Two M3 bolts, one 17.5 mm above the other, clamp a motor between flat tabs. Their lock nuts sit on the inner tab, where no spanner fits. We need something that holds both nuts while the bolts are driven from the far side. Take the point midway between the bolts, on the tab's face, as datum. The bolts end 5.2 mm out from that face. The nuts are 5.5 mm across flats and 4 mm high in all, of which the hexagon is 2.4 mm. From 11.2 mm above the datum the chassis plate is in the way, except for an opening 8.4 mm wide that reaches 6.6 mm out from the tab. The nuts should go in beforehand and be brought up from below as one handful. Make 40 a year, for use at up to 70 °C.

Each nut would turn by itself, but two nuts held in one bar can't, because each bolt stops the bar from turning about the other. So the piece is a single strip, printed flat and solid in ASA with its pockets up.

It is 8.2 mm wide with round ends and 25.7 mm long. Its top reaches 12.85 mm above the datum, so it enters the plate's opening. Only the round end gets that far, at most 6.6 mm wide there, which leaves 0.9 mm to spare on each side.

The hexagonal pockets are 5.8 mm across flats, which leaves side walls of 1.2 mm, but only 0.75 mm at the corners in the round ends. Under each nut lies a floor of 0.8 mm with a 3.4 mm hole. The bolt's length sets this floor: 5.2 - 4 = 1.2 mm is the most it could be, and 0.8 mm lets the bolt pass the nut by 0.4 mm. The strip is 3.6 mm thick, so the pocket is 2.8 mm deep and holds the whole hexagon.

The pockets only stop the nuts from turning. They are 0.3 mm wider than the nuts and open away from the bolts, so a loose nut could drop out on the way up, and a bolt would push it out. So the nuts are glued in beforehand. With the strip's pockets up, both nuts are pushed toward the same end of the strip, which keeps them 17.5 mm apart. A small drop of gel superglue then goes on two opposite corners of each hexagon, which lie 0.4 mm below the pocket's rim. Gel stays there, where a thin glue would creep under the nut and into its thread.

Once the glue has set, strip and nuts are one handful. A finger from below holds the strip against the tab until both bolts have caught, and tightening them draws it home.

CAD program (OpenSCAD, mm):

```openscad
// Nut strip. It holds a motor's two nuts, where the plate leaves no room for a spanner.
// It lies flat with the datum at the origin: x runs up the tab, z out from it.

$fn = 96;

M3_CLEAR = 3.4;
MOTOR_BOLT_PITCH = 17.5;
STRIP_W = 8.2;
STRIP_FLOOR = 0.8;
STRIP_T = 3.6;
NUT_POCKET = 5.8;  // loose on the nuts, which are glued in

eps = 0.01;

module at_bolts() {
    for (side = [-1, 1])
        translate([side * MOTOR_BOLT_PITCH / 2, 0, 0])
            children();
}

module strip() {
    difference() {
        linear_extrude(STRIP_T)
            hull()
                at_bolts() circle(d = STRIP_W);

        at_bolts() {
            translate([0, 0, -eps])
                cylinder(d = M3_CLEAR, h = STRIP_T + 2 * eps);
            translate([0, 0, STRIP_FLOOR])
                cylinder(d = NUT_POCKET / cos(30), h = STRIP_T, $fn = 6);
        }
    }
}

strip();
```
